Two sensors watch a small press: one looks for a part on the anvil, the other rides on the ram and measures its height. Each needs a holder, and one design should serve both.

- The sensor has an M12 × 1 stem and a 6 mm nut. The shorter stem is 14 mm long. Its axis is level, 85 mm above the mounting face.
- Two M5 threads in the mounting face lie in line with the sensor, 34 and 50 mm behind the holder's front face.
- A 100 N knock at the sensor may move it by 0.5 mm at most.
- Room: 40 mm wide, 110 mm high, 70 mm deep.
- Light oil mist; 24 a year.

An L-shaped strip, laser cut and bent once from S235, then zinc plated, puts the sensor at height with two screws behind it. It is 30 mm wide, 100 mm high and 62 mm deep.

Stiffness sets the thickness. In 6 mm, a 100 N knock at 85 mm bends the upright by about 0.2 mm, and the foot ahead of its first screw adds as much: 0.4 mm in all. In 5 mm it would be 0.7 mm. Thicker plate would use up the stem, which has to pass 6 mm of bracket and 6 mm of nut within its 14 mm.

The sensor's hole is 12.5 mm and the screw holes are 5.5 mm. An 8 mm inside bend radius suits plate this thick, and the bend ends well short of the first screw head.

The part in build123d (millimetres):

```python
"""Sensor bracket, drawn lying on its side: x runs back from the front face, y is the height above the mounting face, z runs across the width."""

import math
from collections import defaultdict
from typing import NamedTuple
from build123d import *

UP = (0, 0, 1)
DOWN = (0, 0, -1)
REAR = (1, 0, 0)
LEFT = (0, 1, 0)
CLEARANCE = {4: 4.5, 5: 5.5, 6: 6.6, 8: 9, 10: 11, 12: 13.5}
EDGE_BREAK = 0.4  # at 45 degrees, on cut edges that a hand meets


class Bore(NamedTuple):
    """A hole from its mouth inward. kind: cut (by an earlier step), drill, tap or ream; sink, far_sink: 90 degree mouths; seat: a wider first step."""

    at: tuple
    along: tuple
    d: float
    depth: float
    kind: str = "drill"
    sink: float = 0
    seat: tuple = ()
    blind: bool = False
    pitch: float = 0
    far_sink: float = 0


def drilled(d, points, depth, along=DOWN, **more):
    return [Bore(p, along, d, depth, **more) for p in points]


def clear(size, points, depth, along=DOWN, **more):
    return drilled(CLEARANCE[size], points, depth, along, **more)


SENSOR_H, SENSOR_FOOT, SENSOR_W, SENSOR_T, SENSOR_Z, SENSOR_BOLTS = 100, 62, 30, 6, 85, (34, 50)
SENSOR_BRACKET = dict(path=[(0, SENSOR_H), (0, 0), (SENSOR_FOOT, 0)], thickness=SENSOR_T, radius=8, height=SENSOR_W,
                      holes=drilled(12.5, [(0, SENSOR_Z, SENSOR_W / 2)], SENSOR_T, REAR) + clear(5, [(x, 0, SENSOR_W / 2) for x in SENSOR_BOLTS], SENSOR_T,
                              LEFT))
ON_END = (Align.CENTER, Align.CENTER, Align.MIN)
CUT = Mode.SUBTRACT


def drill(holes):
    """Cuts the holes, like ones together."""
    patterns = defaultdict(list)
    for hole in holes:
        patterns[hole._replace(at=(), along=())].append(Plane(hole.at, z_dir=hole.along))
    for hole, mouths in patterns.items():
        with Locations(*mouths):
            Cylinder(hole.d / 2, hole.depth, align=ON_END, mode=CUT)
            if hole.kind == "tap" and hole.blind:
                Cylinder(tap_drill(hole) / 2, hole.depth + 3 * hole.pitch, align=ON_END, mode=CUT)
            if hole.sink:
                Cone(hole.sink / 2, hole.d / 2, (hole.sink - hole.d) / 2, align=ON_END, mode=CUT)
            if hole.far_sink:
                cone = (hole.far_sink - hole.d) / 2
                with Locations((0, 0, hole.depth - cone)):
                    Cone(hole.d / 2, hole.far_sink / 2, cone, align=ON_END, mode=CUT)
            if hole.seat:
                Cylinder(hole.seat[0] / 2, hole.seat[1], align=ON_END, mode=CUT)


def tap_drill(hole):
    return math.ceil(10 * (hole.d - hole.pitch) - 1e-6) / 10


def folded(path, thickness, radius, height, holes, hatches=(), broken=False, capped=False):
    """A sheet whose outside follows the path, with a square bend to the left at each corner. Capped rims stay square for their weld."""
    outer = [Vector(p) for p in path]
    normals = [Vector(0, 0, 1).cross(b - a).normalized() * thickness for a, b in zip(outer, outer[1:])]
    inner = [outer[0] + normals[0], *[p + m + n for p, m, n in zip(outer[1:], normals, normals[1:])], outer[-1] + normals[-1]]
    with BuildPart() as piece:
        with BuildSketch() as section:
            Polygon(*outer, *reversed(inner), align=None)
            for bends, r in ((outer[1:-1], radius + thickness), (inner[1:-1], radius)):
                fillet([section.vertices().sort_by_distance(p)[0] for p in bends], r)
        extrude(amount=height, dir=UP)
        if broken:
            tips = [piece.edges().filter_by(Axis.Z).sort_by_distance(p)[0] for p in (outer[0], inner[0], outer[-1], inner[-1])]
            chamfer(tips if capped else [*piece.faces().filter_by(Axis.Z).edges(), *tips], EDGE_BREAK)
        for hatch in hatches:
            with BuildSketch(Plane(hatch.at, UP, hatch.along)):
                RectangleRounded(hatch.height, hatch.width, hatch.radius)
            extrude(amount=thickness, mode=CUT)
        drill(holes)
    return piece.part


result = folded(**SENSOR_BRACKET)
```
